- Carries one rotor of a small quadcopter. Datum: the motor's axis, x outward along the arm, millimetres.
- Motor: four M3 screws from below on a 19 mm circle, at 45° to x. Its shaft's retaining screw, head 5.7 across, must be reachable from below. The spinning bell is 33.2 across and should not meet an obstacle first.
- Root: clamped between two plates whose edge crosses at x = -115, by M3 screws at (-119.6, -4.6) and (-121, 8.5).
- An M3 stack screw at (-129.1, -11.7) stays in place when the arm is drawn outward.
- A key's faces run through (-128.1, 10.4), (-142.3, -10.2) and (-131.2, -17.8).
- Two corners of the aircraft have this root mirrored about x.
- Three leads, 7.1 wide together, lie on top.
- Load: 25 N upward at the motor, which may tilt by less than 1°.
- 1,600 a year, outdoors.

Tilt decides the section. A 115 mm cantilever, 13 mm wide on average and 6 mm thick in aluminium, tilts 0.6° at 25 N; at 5 mm it reaches 1.0°. Stress is only 33 MPa near the root.

The arm is routed from 6061-T6 sheet. Every hole goes straight through without a countersink, so the same piece turned over fits the mirrored corners.

It tapers from 14 mm at the root to 11.8 at the neck, which still bears the leads. The pad has four lobes round the motor screws, and a 7.5 mm centre hole for the key to the shaft's screw. Beyond the motor a pointed guard reaches 26 mm from the axis, 9 mm past the bell. A teardrop window lightens it and leaves 4 mm at the tip.

The root follows the key with a 0.1 mm gap. Its 3.4 mm slot opens inward, so the arm slides out past the stack screw.

CAD program (CadQuery, mm):

```python
"""Arm. One shape for all four; two of them lie the other way up."""

import math
import cadquery as cq

ARM_T = 6
M3_HOLE = 3.2
MOTOR_AT, ARM_ANGLE = (115, 98), 34.5
STACK = 30.5  # standard square of flight stacks
STACK_AT = (STACK / 2, STACK / 2)
NUT_AT, MID_POST_AT = (19, 26.5), (10.5, 36.5)
MOTOR_PCD, ARM_CENTRE_HOLE = 19, 7.5
ROOT_W = 14
NECK_W = 11.8
TAPE_W = 12
ROOT_TAPE_X, NECK_TAPE_X = -109, -29
ARM_EDGE = [(ROOT_TAPE_X + TAPE_W, ROOT_W / 2, 0), (NECK_TAPE_X, NECK_W / 2, 0), (-15, NECK_W / 2, 5), (-7.5, 12, 3.5), (0, 9, 6),
            (7.5, 12, 3.5), (12, 8.8, 6), (21, 5.5, 15)]
GUARD_TIP = (27.5, 0, 2.5)
GUARD_WINDOW = [(8.7, 0, 1.6), (12, -3.4, 2.5), (28.5, 0, 1.6), (12, 3.4, 2.5)]
KEY_SPINE, KEY_WING, KEY_GAP = (3.5, 34), (17, 9), 0.1  # half sizes
ROOT_SLOT_W = 3.4
ROOT_EDGE = [(19, 41.5, 5), (8, 41.5, 3), (KEY_SPINE[0] + KEY_GAP, 37, 3), (KEY_SPINE[0] + KEY_GAP, KEY_WING[1] + KEY_GAP, 0),
             (18.5, KEY_WING[1] + KEY_GAP, 2), (19, 17.5, 6), (24, 25.5, 8)]  # in the aircraft's plan


def outline(corners):
    """A sketch through corners (x, y, radius)."""
    points = [corner[:2] for corner in corners]
    face = cq.Sketch().polygon([*points, points[0]])
    for size in sorted({r for _, _, r in corners if r}):
        face = (
            face.reset()
            .vertices()
            .filter(lambda v: any(r == size and math.dist((x, y), (v.X, v.Y)) < 1e-4 for x, y, r in corners))
            .fillet(size)
        )
    return face.reset()


def on_arm(x, y, *rest):
    """A point of the rear left quarter, in the arm's own coordinates."""
    dx, dy = x - MOTOR_AT[0], y - MOTOR_AT[1]
    c, s = math.cos(math.radians(ARM_ANGLE)), math.sin(math.radians(ARM_ANGLE))
    return (dx * c + dy * s, dy * c - dx * s, *rest)


inner = [(ROOT_TAPE_X, ROOT_W / 2, 0), *ARM_EDGE]
outer = [(x, -y, r) for x, y, r in inner]
slot_x, slot_y = on_arm(*STACK_AT)

arm = (
    cq.Workplane("XY")
    .placeSketch(outline([*outer, GUARD_TIP, *reversed(inner), *[on_arm(*corner) for corner in ROOT_EDGE]]))
    .extrude(ARM_T)
)

# the open slot lets one arm slide out past the stack screw
slot = cq.Workplane("XY").center(slot_x - 10, slot_y).slot2D(20 + ROOT_SLOT_W, ROOT_SLOT_W).extrude(ARM_T)
arm = arm.cut(slot)
for side, radius in ((1, 1.5), (-1, 0.6)):
    arm = (
        arm.edges("|Z")
        .filter(lambda e: abs(e.Center().y - slot_y - side * ROOT_SLOT_W / 2) < 0.01)
        .sort(lambda e: e.Center().x)[0]
        .fillet(radius)
    )

arm = arm.cut(cq.Workplane("XY").placeSketch(outline(GUARD_WINDOW)).extrude(ARM_T))

result = (
    arm.faces(">Z")
    .workplane(origin=(0, 0, 0))
    .hole(ARM_CENTRE_HOLE)
    .polarArray(MOTOR_PCD / 2, 45, 360, 4)
    .hole(M3_HOLE)
    .pushPoints([on_arm(*NUT_AT), on_arm(*MID_POST_AT)])
    .hole(M3_HOLE)
)
```
